- Keeps fingers out of the gap between a robot's door leaf and its pillar. It turns with the leaf, which swings 90 degrees. A gear motor, rated at 1.5 N m, drives the leaf through a slip ring that lets go at 2.5 N m, so a hand can move it too. The position sensor sits on the motor and is zeroed where the locks read shut.
- Datum: hinge axis, upright.
- Leaf: 3 mm plastic. Its flat hinged strip is tangent to a circle about the axis, inner face at 9.3 mm, and ends about 1 mm past the tangent point.
- Two hinge blocks, 36 mm high, centres 341 mm apart, bonded to that strip. Their round backs have 9.2 mm radius. They must end up in line.
- An 8 mm pin enters each block from its outer end and stops inside it.
- Pillar: its rounded corner comes to 14.6 mm from the axis. With the leaf shut it lies 69 degrees round from the tangent point; opening brings the two together. Outside the corner the pillar's front face runs on for about 20 mm; with the leaf shut, strip and face stand 114 degrees apart.
- Between floor and ceiling there are 380 mm.
- Right and left leaves are mirror images; 120 guards a year in all.

The gap can't open if the surface that passes the pillar is round about the hinge. So I carry the leaf's outer face on as a 3 mm shell of 12.3 mm radius, which leaves a steady 2.3 mm to the pillar's corner. The shell spans 99 degrees from the tangent point. Shut, that reaches 30 degrees past the corner; over the last 20 degrees of opening the leaf's own flat strip takes the shell's place there, and the gap narrows to about 1 mm.

That keeps fingers out at the corner, but not in the recess outside it. There the opening leaf closes on the pillar's front face: halfway along the face, 10.5 mm shrink to 4.5, and the motor can squeeze a finger with 160 N or more: the slip ring lets go only at 2.5 N m, and the lever there is 15.5 mm at most. The guard can't cover this. So the motor may open a leaf only to 45 degrees, where strip and face still stand 69 degrees apart and push a finger out; the rest of the swing is done by hand. That slips the ring, and the motor's sensor no longer knows where the leaf stands; a hand that pulls the leaf ahead while the motor runs does the same. The limit must therefore be read from the leaf itself. I ask the drives' designer for a limit switch on each leaf's driven pin, on the leaf's side of the ring: from 45 to 90 degrees it cuts the motor's opening, but not its closing. Until it is in, the door motors stay unplugged. The guard keeps its shape.

The shell is 375 mm tall and passes outside both blocks. Between them the section thickens inward and grows a 2.5 mm tongue, which is bonded behind the leaf's strip. This thick part is 304.7 mm long and just fills the space between the blocks, so they nest against its ends and are set in line while the glue cures.

Because the section changes at the blocks, an extrusion would need milling. Sintered PA12 gives both sections at once, then it is painted. The piece is the same from either end, so turned over it fits the other leaf.

The model, in OpenSCAD:

```openscad
// Hinge guard. It butts on the leaf's heel and carries its face on round the hinge.
// The two blocks nest in its ends, which sets them in line. Turned over, it serves the left leaf.

$fn = 96;

BOND = 0.1;
DECK_T = 3;
FLOOR_Z = 307;
TOP_DECK_Z = 690;
FLOOR_TOP = FLOOR_Z + DECK_T;
DOOR_X = 119;
DOOR_Y = 169;
DOOR_T = 3;
DOOR_DRAW = 25;
DOOR_HEEL = [123, -180.7];
DOOR_HEEL_ANGLE = 24;
BLOCK_H = 36;
BLOCK_Z = [FLOOR_TOP + 1.1 + BLOCK_H / 2, TOP_DECK_Z - 2 - BLOCK_H / 2];
// the shell's end, in degrees in the leaf's axes; the shell passes the pillar's corner about 2 away
GUARD_END = -140;
GUARD_PAD = 14;  // the tongue's end, in mm along the leaf's strip

function polar(r, degrees, at = [0, 0]) = at + r * [cos(degrees), sin(degrees)];

// A point in the right leaf's own axes when it is shut: Z on its hinge, X the way it is formed.
function in_leaf(p) =
    [[cos(DOOR_DRAW), -sin(DOOR_DRAW)],
     [sin(DOOR_DRAW),  cos(DOOR_DRAW)]] * (p - [DOOR_X, -DOOR_Y]);

function on_heel(run, depth = 0) =
    polar(depth, DOOR_HEEL_ANGLE + 90, polar(run, DOOR_HEEL_ANGLE, DOOR_HEEL));

// A point that deep under the glue line of the leaf's flat strip, in the leaf's own axes.
function under_heel(run, depth) = in_leaf(on_heel(run, DOOR_T + 0.15 + depth));

PAD_ANGLE = DOOR_HEEL_ANGLE + DOOR_DRAW - 90;  // the glue line is a tangent to the hinge block's round back
BACK_R = under_heel(0, 0) * polar(1, PAD_ANGLE);

half = (BLOCK_Z[1] - BLOCK_Z[0]) / 2;
heel = under_heel(0, -DOOR_T - 0.15);

module sector(r0, r1, clear_of_leaf) {
    sweep = PAD_ANGLE - GUARD_END;
    n = ceil($fn * sweep / 360);
    difference() {
        polygon(concat(
            [for (i = [0 : n]) polar(r1, GUARD_END + sweep * i / n)],
            [for (i = [n : -1 : 0]) polar(r0, GUARD_END + sweep * i / n)]
        ));
        if (clear_of_leaf)
            translate([0, heel[1] - 0.15])
                square(20);
    }
}

module guard() {
    linear_extrude(height = 2 * (half + BLOCK_H / 2 - 1), center = true)
        sector(BACK_R + BOND, BACK_R + BOND + DOOR_T, true);

    // between the blocks it is bonded to the leaf
    linear_extrude(height = 2 * (half - BLOCK_H / 2 - BOND), center = true)
        union() {
            sector(BACK_R - 2.5, BACK_R + 1, true);
            sector(BACK_R - 2.5, BACK_R, false);
            polygon([
                polar(BACK_R, PAD_ANGLE),
                under_heel(GUARD_PAD, 0),
                under_heel(GUARD_PAD, 2.5),
                polar(BACK_R - 2.5, PAD_ANGLE)
            ]);
        }
}

guard();
```
